This is the floor of a wheeled robot cabinet, 20 a year. It carries the frame and the electrical units, and must add at least 20 kg low down, since an arm on top can lean out with 49 N m.

Positions are (x, y) in mm from the middle:
- Frame above: 624 mm square outside, with M6 threads at (±106, ±292) and (±292, ±106). It is welded, so allow 1 mm of scatter.
- Castors below: M8 stems, 15 long, at (±292, ±292).
- Earth screw: M5 at (−245, 200).
- Units on top, M4 screws: y 195, x 36 and 260; y −165, x 121 and 175; y −212, x −260 and −28; y −88, x −212 and −28; y 30, x −257, −113, −96 and −26; y 110, x −112 and −28; y 125, x −257 and −143; y 215, x −177 and −33.
- Hands can reach the underside; floors get mopped.

The plate has to be floor and ballast at once, so I make it of steel and let thickness set the weight: 624 x 624 x 8 mm is 24 kg. In aluminium the same plate would be about 8 kg and need separate weights.

It is laser-cut from S235 and zinc-plated against mop water. The eight frame holes are 8 mm for M6 screws, which gives the 1 mm of room that the welded frame needs. Everything else screws into the plate itself: M8 for the castors, M5 for earth and M4 for the units. At 8 mm the castor stems have nearly one diameter of thread, with no nuts to hold inside the frame's corners.

The corners have a 2 mm radius. The lower edge is chamfered 0.5 mm and the threads are countersunk from below, because that is where fingers go when someone lifts or cleans the cabinet.

The part in FreeCAD (millimetres):

```python
"""Floor plate. Thick steel: it is the ballast that keeps the cabinet upright with the arm stretched"""

import FreeCAD as App
import Part
from FreeCAD import Vector

CABINET = 636


def corners(x, y):
    return [(x, y), (-x, y), (-x, -y), (x, -y)]


PANEL = 6
TUBE = 40
FLOOR_THICK = 8
FRAME = CABINET - 2 * PANEL
FLOOR_CORNER, FLOOR_CHAMFER = 2, 0.5  # a hand can reach the floor plate's lower edge and the mouths of its threads
POST_AT = (FRAME - TUBE) / 2
DECK_SCREW = 106
LOOSE_HOLE = 8
DECK_HOLES = corners(DECK_SCREW, POST_AT) + corners(POST_AT, DECK_SCREW)
UNITS = {"Compressor": (210, 120, 200, 148, 195), "Arming valve": (40, 30, 60, 148, -165), "Power supply": (218, 105, 63.5, -144, -212), "Computer": (170, 120, 60, -120, -88),
         "Motion controller": (130, 90, 45, -185, 30), "Safety relay": (70, 46, 100, -70, 110), "Converter": (100, 60, 30, -200, 125),
         "Braking resistor": (130, 40, 20, -105, 215), "Backup battery": (56, 96, 75, -61, 30)}
UNIT_EAR = 14
EARTH_AT = (-245, 200)
UNIT_HOLES = {name: [(x + side * (length + UNIT_EAR) / 2, y) for side in (1, -1)] for name, (length, _, _, x, y) in UNITS.items()}


def drill(shape, points, d, depth):
    return shape.cut([Part.makeCylinder(d / 2, depth, Vector(x, y, 0)) for x, y in points])


def sink(shape, points, d, wide):
    """90 degree countersinks or lead-ins, from wide at the lower face to d."""
    return shape.cut([Part.makeCone(wide / 2, d / 2, (wide - d) / 2, Vector(x, y, 0)) for x, y in points])


FLOOR_THREADS = {8: corners(POST_AT, POST_AT), 5: [EARTH_AT], 4: [p for pair in UNIT_HOLES.values() for p in pair]}

plate = Part.makeBox(FRAME, FRAME, FLOOR_THICK, Vector(-FRAME / 2, -FRAME / 2, 0))
plate = plate.makeFillet(FLOOR_CORNER, [e for e in plate.Edges if abs(e.CenterOfMass.z - FLOOR_THICK / 2) < 0.01])
plate = plate.makeChamfer(FLOOR_CHAMFER, [e for e in plate.Edges if abs(e.CenterOfMass.z) < 0.01])
plate = drill(plate, DECK_HOLES, LOOSE_HOLE, FLOOR_THICK)
for size, points in FLOOR_THREADS.items():
    plate = drill(plate, points, size, FLOOR_THICK)
    plate = sink(plate, points, size, size + 2 * FLOOR_CHAMFER)

result = plate
Part.show(result)
```
